A drone lands on three equal wheels, two of them braked. One hub should serve all three places, so 90 are needed a year.

- Tyre: 24 mm wide on a 42 mm seat, bonded, with room at both edges for a rim of 46 mm.
- Bearings: two of 6 × 15 × 5 mm, with a 2 mm spacer between their inner rings.
- The fork's legs stand 28 mm apart, centred on the wheel.
- Brake, on one side of the main wheels: a fixed coil 34 mm across, whose face is 8.3 mm from the wheel's middle. A disc 35.4 mm across and 2 mm thick floats against it on three 2 mm pins on a 26 mm circle, which the hub must drive.
- Load: 620 N on landing. Speed: 6,200 rpm.
- Brake torque: 1 N·m.

Everything here is round and must run true at 6,200 rpm, so the hub is turned from 6061-T6.

The tyre's bed is 42 mm across between two lips of 46 mm, each 1.5 mm thick. The bearings press into 14.988 mm seats either side of a 2 mm web, which matches the spacer between their inner rings.

A recess 36 mm across and 6 mm deep lets the brake sit mostly inside the wheel, within the fork's 28 mm. It leaves a 3 mm wall under the tyre. The disc rests on the recess floor at 6 mm from the middle, so it has 0.3 mm to travel to the coil. Both sides are recessed alike.

Three holes of 1.98 mm hold the drive pins by a press fit. 1 N·m at 13 mm radius is 26 N on each pin. On the nose wheel the holes stay empty, which costs less than a second kind of hub. The bearings are only 7 mm apart between middles, so side loads work them hard; that is the price of the brake's room.

The model, in build123d:

```python
"""Hub."""

import math
from build123d import *

sin = lambda degrees: math.sin(math.radians(degrees))
cos = lambda degrees: math.cos(math.radians(degrees))
TYRE_W = 24
TIGHT = 0.02
HUB_D = 42
HUB_RIM = 46
HUB_RECESS = 36
BEARING_D = 15
BEARING_W = 5
HUB_WEB = 2
DRIVE_PIN_D = 2
DRIVE_PCD = 26


def rod(a, b, d):
    return Solid.make_cylinder(d / 2, (Vector(b) - Vector(a)).length, Plane(a, z_dir=Vector(b) - Vector(a)))


def post(x, y, z0, z1, d):
    return rod((x, y, z0), (x, y, z1), d)


def cut(*shapes):
    """Takes the shapes out of the part that is being built."""
    if shapes:
        add(shapes, mode=Mode.SUBTRACT)


def on_circle(d, count=4, first=45):
    return [(d / 2 * cos(first + 360 * k / count), d / 2 * sin(first + 360 * k / count)) for k in range(count)]


def turned(*profiles):
    """A piece revolved about Z from outlines of (radius, z)."""
    with BuildPart() as piece:
        with BuildSketch(Plane.XZ):
            for points in profiles:
                face = Face(Wire.make_polygon(points))
                add(face if face.normal_at().Z > 0 else -face)
        revolve(axis=Axis.Z)
    return piece.part


HUB_SEAT, HUB_BORE, RIM_T, BEARING_PRESS = HUB_WEB / 2 + BEARING_W, 13, 1.5, 0.012
DRIVE_PINS = on_circle(DRIVE_PCD, 3, 0)

seat = (BEARING_D - BEARING_PRESS) / 2
half = [(HUB_D / 2, TYRE_W / 2 - RIM_T), (HUB_RIM / 2, TYRE_W / 2 - RIM_T), (HUB_RIM / 2, TYRE_W / 2), (HUB_RECESS / 2, TYRE_W / 2), (HUB_RECESS / 2, HUB_SEAT),
        (seat + 0.3, HUB_SEAT), (seat, HUB_SEAT - 0.3), (seat, HUB_WEB / 2), (HUB_BORE / 2, HUB_WEB / 2)]
with BuildPart() as piece:
    add(turned(half + [(r, -z) for r, z in half[::-1]]))
    cut(*(post(x, y, -TYRE_W, TYRE_W, DRIVE_PIN_D - TIGHT) for x, y in DRIVE_PINS))

result = piece.part
```
